Four memory modules at a server's outer edge need their own air lane beneath a shroud's plate, with a processor on the inner side (+y).

Measured in mm from the plate's front edge (x), the lane's centreline (y) and the plate's underside (z):
- Modules at 9.4 pitch about y 0, x 19 to 153; heat sink from y 21; board z −37, which the part stands on.
- The fans' stream reaches out to y −22 at the front; catch it.
- Pins on the plate, 1.6 long: Ø2.5 at (85, 4.5), Ø3.5 at (135, 4.5). Plate stops at y −19.5, x 141 to 152.
- Two strips of double-sided tape, 9 wide and 0.1 thick, hold the part to the plate: x 66.5 to 146.5 about y 13, and x 52 to 132 about y −4.
- Cables 9 high cross at x 26 to 33, and under the outer boundary also at x 126 to 136 and beyond x 155.
- Tall parts on some boards stand on the inner boundary, ahead of x 38.75 or beyond x 158.75; adapt by hand.
- 30 Pa sideways, 85 °C, V-0, non-conducting.
- 10,000 a year.

The two boundaries have different jobs, so the two walls differ. Both fold down from one web of 0.5 mm V0 polycarbonate film, die-cut and perforated flat. The channel is 38 mm wide outside, 2 mm clear of the heat sink and 0.5 mm clear of the plate's stops.

The outer wall is creased at x 30, and its front turns 10° outward, to just inside y −22. Its fold starts at x 36, clear of the crease. The wall is 37 mm deep where it stands on the board. It rises to 24 mm ahead of x 47, from x 125 to 137 and behind x 153.5, which leaves 13 mm for the cables.

The inner wall stays straight, so the modules keep their width. It has tear lines at x 59 and 154, and its fold runs from x 65 to 148, so either end comes off by hand. The web's front edge slants between the two fold starts.

A 3 mm hole and a 4 mm wide slot, both off-centre, stop the channel from going on reversed.

The model, in FreeCAD:

```python
"""Far channel."""

import FreeCAD as App
import Part
from FreeCAD import Vector

PIN_D = (2.5, 3.5)
REAR_PIN_X = 135
FILM, FOLD_R, CREASE_R = 0.5, 0.5, 2
FOLD = FOLD_R + FILM
REAR, TOP, DEEP, SHALLOW = 182.5, 0.5, 37, 24
BANK_W = 38  # a straight lane for four JEDEC DIMMs of 133.35 x 31.25 at 9.4 pitch
WING_X, WEB_REAR = 30, 148
FLARE = 10  # the outer walls' wings turn outward
WEB_SETBACK = 6  # a fold begins so far behind its wall's crease or foremost tear line
RELIEF_W, RELIEF_DEPTH = 3, 2  # at each end of a fold
FILM_PLAY = 0.5
HOLE_D, SLOT_W, SLOT_L = PIN_D[0] + FILM_PLAY, PIN_D[1] + FILM_PLAY, 5.5
TEAR_TOP, SLIT_W, SLIT_PITCH, TIE = 4, 0.5, 7, 1.5  # tear lines are perforated, since this shop's die has no scoring rule
CHAMFERED = [(REAR, TOP, 2.5), (REAR, DEEP - 8.5, 5), (REAR - 6, DEEP, 5)]
LANE_WALL = dict(edge=[*CHAMFERED, (69, DEEP, 2), (69, SHALLOW, 1), (11, SHALLOW, 1.5), (11, TOP, 1.5)],
                 tears=[(59, SHALLOW), (154, DEEP)], wing=False)
FAR_WALL = dict(edge=[(REAR, TOP, 3), (REAR, SHALLOW, 2.5), (153.5, SHALLOW, 1), (153.5, DEEP, 1.5), (137, DEEP, 1.5), (137, SHALLOW, 1),
                      (125, SHALLOW, 1), (125, DEEP, 1.5), (47, DEEP, 1.5), (47, SHALLOW, 1), (13.5, SHALLOW, 1.5), (13.5, TOP, 1.5)],
                tears=[(125, SHALLOW)], wing=True)
FAR_CHANNEL = dict(width=BANK_W, walls=(LANE_WALL, FAR_WALL), pin_x=85, pin_y=4.5)
SIDES = (1, -1)


def fold_start(wall):
    return (WING_X if wall["wing"] else wall["tears"][0][0]) + WEB_SETBACK


def wall_corners(wall):
    """A wall's whole edge, from the rear end of its fold round to the front end, with a relief notch at each."""
    rear, front = ([(x, FOLD, 0), (x, RELIEF_DEPTH, 0.5), (x + out, RELIEF_DEPTH, 0.5), (x + out, TOP, 0.5)]
                   for x, out in ((WEB_REAR, RELIEF_W), (fold_start(wall), -RELIEF_W)))
    return [*rear, *wall["edge"], *reversed(front)]


def slits(wall):
    """The slits of a wall's tear lines as (x, depth of the upper end, depth of the lower end)."""
    for x, depth in wall["tears"]:
        count = round((depth - TEAR_TOP) / SLIT_PITCH)
        pitch = (depth - TEAR_TOP) / count
        for k in range(count):
            yield x, TEAR_TOP + k * pitch, TEAR_TOP + (k + 1) * pitch - TIE


def polygon_face(points):
    return Part.Face(Part.makePolygon([*points, points[0]]))


def slot(middle, axis, length, width, through):
    """A round-ended slot of that overall length along a unit axis, extruded by the vector through."""
    tip = axis * (width / 2)
    across = axis.cross(through).normalize() * (width / 2)
    half = axis * ((length - width) / 2)
    a, b = middle - half, middle + half
    outline = [
        Part.LineSegment(a - across, b - across),
        Part.Arc(b - across, b + tip, b + across),
        Part.LineSegment(b + across, a + across),
        Part.Arc(a + across, a - tip, a - across),
    ]
    return Part.Face(Part.Wire([curve.toShape() for curve in outline])).extrude(through)


def film_wall(wall, side):
    """One wall about the plane y = 0 with its fold, for that side of a web."""
    corners = wall_corners(wall)
    outline = polygon_face([Vector(x, -FILM / 2, -depth) for x, depth, _ in corners])
    part = outline.extrude(Vector(0, FILM, 0))
    for x, depth, radius in corners:
        if radius:
            corner = Vector(x, 0, -depth)
            edge = min(part.Edges, key=lambda e: e.CenterOfMass.distanceToPoint(corner))
            part = part.makeFillet(radius, [edge])
    part = part.cut([
        slot(Vector(x, -FILM / 2, -(upper + lower) / 2), Vector(0, 0, 1), lower - upper, SLIT_W, Vector(0, FILM, 0))
        for x, upper, lower in slits(wall)
    ])

    if wall["wing"]:
        front = Part.makeBox(WING_X, 2 * FILM, DEEP, Vector(0, -FILM, -DEEP))
        axis_y = side * (CREASE_R + FILM / 2)
        base, axis = Vector(WING_X, axis_y, 0), Vector(0, 0, -side)
        wing = part.common(front).rotated(base, axis, FLARE)
        crease = polygon_face([
            Vector(WING_X, -FILM / 2, -SHALLOW),
            Vector(WING_X, FILM / 2, -SHALLOW),
            Vector(WING_X, FILM / 2, -TOP),
            Vector(WING_X, -FILM / 2, -TOP),
        ]).revolve(base, axis, FLARE)
        part = part.cut(front).fuse([crease, wing])

    # Fold
    start = fold_start(wall)
    axis_y = -side * (FOLD_R + FILM / 2)
    fold = polygon_face([
        Vector(start, -FILM / 2, -FOLD),
        Vector(WEB_REAR, -FILM / 2, -FOLD),
        Vector(WEB_REAR, FILM / 2, -FOLD),
        Vector(start, FILM / 2, -FOLD),
    ]).revolve(Vector(0, axis_y, -FOLD), Vector(side, 0, 0), 90)
    return part.fuse(fold)


def make_channel(width, walls, pin_x, pin_y):
    """Two walls folded down from one web, whose top face is z = 0."""
    flat = width / 2 - FOLD
    near, far = map(fold_start, walls)
    through = Vector(0, 0, -FILM)
    web = polygon_face([
        Vector(far, -flat, 0),
        Vector(WEB_REAR, -flat, 0),
        Vector(WEB_REAR, flat, 0),
        Vector(near, flat, 0),
    ]).extrude(through)
    channel = web.cut([
        Part.makeCylinder(HOLE_D / 2, FILM, Vector(pin_x, pin_y, -FILM)),
        slot(Vector(REAR_PIN_X, pin_y, 0), Vector(1, 0, 0), SLOT_L, SLOT_W, through),
    ])
    for side, wall in zip(SIDES, walls):
        channel = channel.fuse(film_wall(wall, side).translated(Vector(0, side * (width - FILM) / 2, 0)))
    return channel.removeSplitter()


result = make_channel(**FAR_CHANNEL)
Part.show(result)
```
